- Hose connection on a brazed, water-cooled 6061 aluminium plate in a chiller. One lets the water in, one lets it out.
- Datum: the plate's outer face, on the axis of the port.
- Port: an 8.6 mm hole through a 3 mm lid, with a water channel 8 mm wide behind it. Nothing may stand into the channel.
- Hose: soft polyurethane, 8 mm bore, 12 mm outside. Its clamp is 6 mm wide, centred 6 mm from the hose end.
- A foam gasket, 6 mm thick with an 11.5 mm hole, lies on the plate and must seal round the foot of this part against damp air.
- A heat sink's edge is 12 mm from the axis.
- At least 2 L/min of distilled water or 20% inhibited glycol, 5 to 45 °C. Pressure up to 1.5 bar.
- The customer's circuit holds aluminium too, so no copper alloys.
- 3,000 a year, two in each chiller.

Aluminium 6061, the plate's own alloy, can be brazed with it in one go and adds no second metal to the water. Every surface is round about one axis, so the part is turned from bar. Brazing softens the alloy; quenching and ageing afterwards harden it again.

- **Tail:** 8.5 mm across and 3 mm long. It leaves 0.05 mm all round for the braze and ends flush with the inside of the lid, clear of the channel.
- **Collar:** 12 mm across, 4 mm high. It sets the depth during brazing, stops the hose, and fills the gasket's 11.5 mm hole tightly.
- **Stem:** 18 mm long. The first 12 mm are plain, 8.5 mm across, so the clamp sits wholly between collar and barb.
- **Barb:** a square step to 9.6 mm, then a 6 mm cone down to 8 mm, on which the hose starts easily. At 1.5 bar the water pushes the hose off with 0.15 × 72 = 11 N.
- **Bore:** 6 mm, which leaves at least 1 mm of wall. At 2 L/min the water runs at 1.2 m/s.

The model, in build123d:

```python
"""Spigot."""

from build123d import *

ON, UNDER = (Align.CENTER, Align.CENTER, Align.MIN), (Align.CENTER, Align.CENTER, Align.MAX)
LID_T = 2.5
SKIM = 0.5
BORE, STEM_D, BARB_D, BARB_L, BARB_CONE, COLLAR_D, COLLAR_H = 6, 8.5, 9.6, 18, 6, 12, 4
HOSE_BORE = 8


def turned(*outline):
    """A round body from its half section (r, z)."""
    with BuildPart() as body:
        with BuildSketch(Plane.XZ):
            Polygon(*outline, align=None)
        revolve()
    return body.part


def barb(length=BARB_L, ramp=0):
    """The solid stem for a hose of 8 mm bore; over a ramp the hose can be drawn back."""
    root = length - BARB_CONE
    return turned((0, 0), (STEM_D / 2, 0), (STEM_D / 2, root - ramp), (BARB_D / 2, root), (HOSE_BORE / 2, length), (0, length))


with BuildPart() as spigot:
    Cylinder(STEM_D / 2, LID_T + SKIM, align=UNDER)
    Cylinder(COLLAR_D / 2, COLLAR_H, align=ON)
    with Locations((0, 0, COLLAR_H)):
        add(barb())
    Hole(BORE / 2)

result = spigot.part
```
